- Holds a depth camera upright behind the front skin of an indoor robot, looking straight ahead.
- Datum: the line where the plane of the camera's flat back meets the steel plate below.
- Camera: 90 x 25 x 25 mm, 72 g, with two M3 threads in its back, 45 mm apart and 23 mm above the plate.
- Plate: two M3 threads, also 45 mm apart, 14 mm behind the datum.
- A scanner's stand begins 35 mm behind the datum, and a cover lies 40 mm above the plate.
- Knocks of 5 g must not shift the view.
- Ten a year.

Two faces at right angles, each with two screws, make this an angle: 5052 sheet, laser cut with one bend. A 5 g knock on 72 g is 3.5 N; 23 mm up, that bends the 59 x 2 mm upright by about 2 MPa, so 2 mm sheet is stiff enough.

The upright stands behind the camera and is 31 mm high, which leaves 8 mm above its holes' centres and 9 mm to the cover. The foot runs 22 mm back and stays 13 mm clear of the scanner's stand. Both pairs of holes are 3.4 mm, so the camera can be squared to its openings before the screws are tightened. The inside bend radius is 2 mm. The piece is tumbled and left bare, since it is hidden and dry.

CAD program (CadQuery, mm):

```python
"""Camera bracket. About the foot of the camera's back."""

import cadquery as cq

LENS_Z = 224
MID_Z = 197
MID_T = 4
MID_TOP = MID_Z + MID_T
CAMERA_BACK = -221
CAMERA_SCREW_X = 22.5
CAMERA_FOOT_Y = -207
SHEET_T, SHEET_R = 2, 2  # the sheet's thickness and inside bend radius
CLEAR = {2.5: 2.9, 3: 3.4, 4: 4.5, 5: 5.5, 6: 6.6, 8: 8.5}


def holes(points, d, depth, plane="XY"):
    return cq.Workplane(plane).pushPoints(points).circle(d / 2).extrude(depth)


lens, pair = LENS_Z - MID_TOP, (-CAMERA_SCREW_X, CAMERA_SCREW_X)
bend = SHEET_R + SHEET_T
bracket = (
    cq.Workplane("YZ")
    .moveTo(0, lens + 8)
    .lineTo(0, bend)
    .tangentArcPoint((bend, 0), relative=False)
    .lineTo(22, 0)
    .lineTo(22, SHEET_T)
    .lineTo(bend, SHEET_T)
    .tangentArcPoint((SHEET_T, bend), relative=False)
    .lineTo(SHEET_T, lens + 8)
    .close()
    .extrude(CAMERA_SCREW_X + 7, both=True)
    .cut(holes([(x, lens) for x in pair], CLEAR[3], -SHEET_T, "XZ"))
    .cut(holes([(x, CAMERA_FOOT_Y - CAMERA_BACK) for x in pair], CLEAR[3], SHEET_T))
)

result = bracket
```
